Under a drone's deck, a 620 g battery of 50 x 110 x 56 mm must always be strapped on in the same place. Taking the deck's middle and underside as datum, with y running aft, the pack's centre lies at y 15. Two 16 mm straps at y ±27.5 go round deck, tray and pack and carry its weight, up to 16 N in a hard climb; the deck is 56 mm wide there. An anti-slip pad of 40 x 12 x 1.5 mm goes between tray and pack at each strap. Threaded M3 posts stand above the 2 mm deck, 40 mm out on both axes. A socket ends at y −52 and a rangefinder starts at y 77. The pack is changed after every flight, by hand. We build 40 drones a year.

The straps hold the pack, so the tray only has to locate it and give the pads a seat. I make it an open frame, 56 mm wide so that the straps lie flat against deck and tray, and 118 mm long, between socket and rangefinder.

A lip 8 mm deep and 1.5 mm thick surrounds the pack with 1.5 mm of room at each side and 2.5 mm at each end, and its edge is chamfered to guide the pack in. The lip is cut away for 33 mm at both sides, so finger and thumb can grip the pack.

The floor is 3.5 mm thick, and only where it works: a rim, a 12 mm bar behind each pad and four lugs for the screws. The screw heads are sunk to leave 1.5 mm under them, so none can touch the cells.

Sintered PA12 makes lip, bars and sunk seats in one piece, without a tool.

The part in build123d (millimetres):

```python
"""Battery tray. Locates the pack under the deck; z = 0 is the deck's underside"""

from build123d import *

M3_HOLE = 3.2
PRINT_PLAY = 0.2  # added to holes and slots in printed pieces
DECK_BOLT = 40
DECK_HALF = (28, 46)
BATTERY = (50, 110, 56)
BATTERY_Y = 15
BATTERY_PLAY = 5
TRAY_FLOOR, TRAY_LIP, TRAY_WALL, TRAY_SEAT, TRAY_FRAME = 3.5, 8, 1.5, 1.5, 3
PAD = (40, 12)
STRAP_Y = 27.5
STRAP_W = 16


def cross(radius):
    return [(radius, 0), (0, radius), (-radius, 0), (0, -radius)]


CUT = Mode.SUBTRACT


def rod(diameter, z0, z1, mode=Mode.ADD):
    with Locations((0, 0, (z0 + z1) / 2)):
        Cylinder(diameter / 2, abs(z1 - z0), mode=mode)


def block(x0, x1, y0, y1, z0, z1, mode=Mode.ADD):
    with Locations(((x0 + x1) / 2, (y0 + y1) / 2, (z0 + z1) / 2)):
        Box(abs(x1 - x0), abs(y1 - y0), abs(z1 - z0), mode=mode)


width, length = 2 * DECK_HALF[0], BATTERY[1] + BATTERY_PLAY + 2 * TRAY_WALL
with BuildPart() as tray:
    with BuildSketch(Plane.XY.offset(-TRAY_FLOOR)):
        with Locations((0, BATTERY_Y)):
            RectangleRounded(width, length, 3)
            RectangleRounded(width - 2 * TRAY_WALL, length - 2 * TRAY_WALL, 3 - TRAY_WALL, mode=CUT)
    extrude(amount=-TRAY_LIP)
    chamfer(tray.faces().sort_by(Axis.Z)[0].inner_wires()[0].edges(), 0.6)
    block(-8, 8, -DECK_BOLT - 5, -DECK_BOLT + 5, -TRAY_FLOOR - TRAY_LIP, -TRAY_FLOOR, CUT)  # way for the front screw
    block(-width, width, STRAP_W / 2 + 3 - STRAP_Y, STRAP_Y - STRAP_W / 2 - 3, -TRAY_FLOOR - TRAY_LIP, -TRAY_FLOOR, CUT)  # for finger and thumb
    with BuildSketch():  # a frame, a bar for each pad and a lug for each screw
        with Locations((0, BATTERY_Y)):
            RectangleRounded(width, length, 3)
            RectangleRounded(width - 2 * TRAY_FRAME, length - 2 * TRAY_FRAME, 3, mode=CUT)
        with GridLocations(0, 2 * STRAP_Y, 1, 2):
            Rectangle(width, PAD[1])
        for side in (0, 90):
            SlotCenterToCenter(2 * DECK_BOLT, 10, rotation=side)
        Rectangle(width - 2 * TRAY_FRAME, 2 * STRAP_Y - PAD[1], mode=CUT)
    extrude(amount=-TRAY_FLOOR)
    with Locations(cross(DECK_BOLT)):
        rod(M3_HOLE + PRINT_PLAY, -TRAY_FLOOR, 0, CUT)
        rod(6.5, -TRAY_FLOOR, -TRAY_SEAT, CUT)

result = tray.part
```
